- Carries the whole pull out of a porcelain insulator and couples to the socket of the unit below.
- Datum: underside of the ball, on the axis.
- Coupling, IEC 60120 size 16: shank 15.8 to 17 mm, ball 31.8 to 33.3 across and 12.1 to 13.4 high, with radii of 50 below, 23 above and 3 at the edges.
- Porcelain hole: 33 mm across, less 0.75 mm of grit a side, with its roof at height 105.6. Mortar fills it from height 57 up and needs at least 2 mm around the steel.
- A soft pad 20 mm across and 3 mm thick lies against the roof and should be lightly squeezed.
- Tension: 33.5 kN for decades, 70 kN at failure.
- Rain and wet mortar.
- Yearly need: 500,000.

Turned from bar as thick as the ball, this pin would lose nearly two thirds of its steel. I forge it in C45: both ends of a thinner bar are upset hot, then struck to size lying down. It is galvanised afterwards, so the ball (32.4 by 12.6 mm) and the 16.3 mm shank sit near the middle of their limits.

The shank's 209 mm² carries 161 MPa at 33.5 kN, about half of yield.

A plain buried shank would rely on the mortar sticking to it. The inner end therefore flares to 27 mm over 17 mm of length and wedges the mortar against the hole. That leaves 3 mm of mortar to the smooth wall and just over 2 mm at the grit. The end is domed at 50 mm radius and reaches 103.7 mm, so it beds 1.1 mm into the pad.

The model, in CadQuery:

```python
"""Ball pin."""

from math import sqrt
import cadquery as cq

SPACING = 146
SHANK_D, BALL_D, BALL_H = 16.3, 32.4, 12.6
SEAT_R, CROWN_R, BALL_EDGE = 23, 50, 3
ROOM_H = 25.5
FLOOR = SPACING + BALL_H - ROOM_H
WALL = 4.5
PORCELAIN = 20
CEMENT_GAP = 3
HEAD_TOP = FLOOR - WALL - CEMENT_GAP
HOLE_TOP = HEAD_TOP - PORCELAIN
CORK_T = 3
CORK_Z = HOLE_TOP - CORK_T
PIN_TOP = CORK_Z + 1.1  # the domed head beds into the cork
PIN_HEAD_D, PIN_HEAD_H, PIN_LAND = 27, 22, 5


def sag(radius, across):
    """How far a sphere falls away at this distance from its axis."""
    return radius - sqrt(radius**2 - across**2)


SEAT_RISE = sag(SEAT_R, SHANK_D / 2)
SEAT_TOP = BALL_H + SEAT_RISE

ball, shank, head = BALL_D / 2, SHANK_D / 2, PIN_HEAD_D / 2
seat_mid = (ball + shank) / 2

half = (
    cq.Sketch()
    .arc((0, 0), (ball / 2, sag(CROWN_R, ball / 2)), (ball, sag(CROWN_R, ball)))
    .segment((ball, SEAT_TOP - sag(SEAT_R, ball)))
    .arc((seat_mid, SEAT_TOP - sag(SEAT_R, seat_mid)), (shank, BALL_H))
    .segment((shank, PIN_TOP - PIN_HEAD_H))
    .segment((head, PIN_TOP - PIN_LAND))
    .segment((head, PIN_TOP - sag(CROWN_R, head)))
    .arc((head / 2, PIN_TOP - sag(CROWN_R, head / 2)), (0, PIN_TOP))
    .close()
    .assemble()
    .vertices("not <X")
    .fillet(BALL_EDGE)
    .reset()
)

result = cq.Workplane("XZ").placeSketch(half).revolve(360, (0, 0, 0), (0, 1, 0))
```
